This is the hull-side wall of a track frame on a 1,500 kg robot. It holds the final drive and one end of five wheel axles. Coordinates are length (rear positive) and height above ground.

- Final drive at (440, 430): body 140 mm, flange 196 mm, eight M12 on 170 mm, the first at 22.5°.
- Hull joint: M16 screws at lengths −385, −295, 175 and 265, each at heights 160 and 292.
- 25 mm axles: rollers at −480, −200, 80 and 360, height 111, loaded upward; rear idler at (640, 191), loaded forward. Wheels are fitted complete with their axles.
- Box sections, 80 high and centred at 225, join its outer face from −540 to −340 and from 205 to 470.
- The belt pulls the sprocket with 6.7 kN, 50° below horizontal to the rear, 70 mm beyond this part's outer face.
- Mud, water and stones; 60 a year.

One flat plate can hold every interface in a single cut, so I laser it from 10 mm S355. Being flat, the same piece serves left and right.

Complete wheels can't be threaded into round holes between two walls. Each axle therefore gets a 25.3 mm slot that opens away from its load: downward for the rollers, rearward for the idler. The load presses the axle into the closed end.

The drive sits on an ear of 108 mm radius, 10 mm beyond its flange. The ear widens downward at 30° a side. The belt's vertical pull of 5.1 kN acts 75 mm from the plate's middle. Just below the flange the plate is about 360 mm wide, so the bending stress is 5,100 × 75 / 6,000 mm³ = 64 MPa.

Two lugs rise to 317 mm for the upper hull screws, clear of the box sections. Between them the edge drops to the sections' top at 265 mm.

The part in CadQuery (millimetres):

```python
"""Inner track plate."""

import math
import cadquery as cq

SIDES = (-1, 1)  # front, rear
CLEAR = {3: 3.4, 4: 4.5, 5: 5.5, 6: 6.6, 8: 9, 10: 11, 12: 13.5, 16: 17.5}  # ISO 273 medium
CROSS_X = (-340, 220)
MOUNT_DX = 45
MOUNT_Z = (160, 292)
CARCASS = 26
LUG = 20
IDLER_R = 145
ROLLER_R = 65
IDLER_Z, ROLLER_Z = CARCASS + LUG + IDLER_R, CARCASS + LUG + ROLLER_R
IDLER_X, ROLLER_X = (-747, 640), (-480, -200, 80, 360)  # rollers
DRIVE_X, DRIVE_Z = 440, 430
DRIVE_PCD = 170
INNER_T = 10
BEAM, BEAM_Z = (140, 80, 4.5, 9), 225
GUIDE_X = (-540, -340)
AXLE_SLOT = 25.3


def tan(angle):
    return math.tan(math.radians(angle))


BEAM_TOP = BEAM_Z + BEAM[1] / 2
PLATE_FOOT = [(GUIDE_X[0], BEAM_TOP), (GUIDE_X[0], 80, 15), (ROLLER_X[-1] + 60, 80, 30), (IDLER_X[1] + 50, 150, 30)]
MOUNT_BOLTS = [(x + i * MOUNT_DX, z) for x in CROSS_X for i in SIDES for z in MOUNT_Z]

ear, lug, reach = 108, MOUNT_Z[1] + 25, MOUNT_DX + 30
apex = DRIVE_Z + 2 * ear
flank = lambda z: (apex - z) * tan(30)
corners = [
    *PLATE_FOOT,
    (IDLER_X[1] + 50, apex - (IDLER_X[1] + 50 - DRIVE_X) / tan(30), 30),
    (DRIVE_X, apex, ear),
    (DRIVE_X - flank(lug), lug, 20),
    (CROSS_X[1] - reach, lug, 15),
    (CROSS_X[1] - reach, BEAM_TOP, 10),
    (CROSS_X[0] + reach, BEAM_TOP, 10),
    (CROSS_X[0] + reach, lug, 15),
    (CROSS_X[0] - reach, lug, 15),
    (CROSS_X[0] - reach, BEAM_TOP, 10),
]

plate = (
    cq.Workplane("XZ", origin=(0, INNER_T / 2, 0))
    .polyline([c[:2] for c in corners])
    .close()
    .extrude(INNER_T)
)
for x, z, *radius in corners:
    if radius:
        plate = plate.edges(cq.selectors.NearestToPointSelector((x, 0, z))).fillet(radius[0])

# Each axle's end lies in the closed end of a slot, which opens away from its load
plate = (
    plate.pushPoints([(IDLER_X[1] + 30, IDLER_Z)])
    .slot2D(60 + AXLE_SLOT, AXLE_SLOT)
    .cutThruAll()
    .pushPoints([(x, ROLLER_Z - 30) for x in ROLLER_X])
    .slot2D(60 + AXLE_SLOT, AXLE_SLOT, 90)
    .cutThruAll()
)

plate = plate.pushPoints(MOUNT_BOLTS).circle(CLEAR[16] / 2).cutThruAll()

plate = (
    plate.center(DRIVE_X, DRIVE_Z)
    .circle(70.3)
    .cutThruAll()
    .polarArray(DRIVE_PCD / 2, 22.5, 360, 8)
    .circle(6.5)
    .cutThruAll()
)

result = plate
```
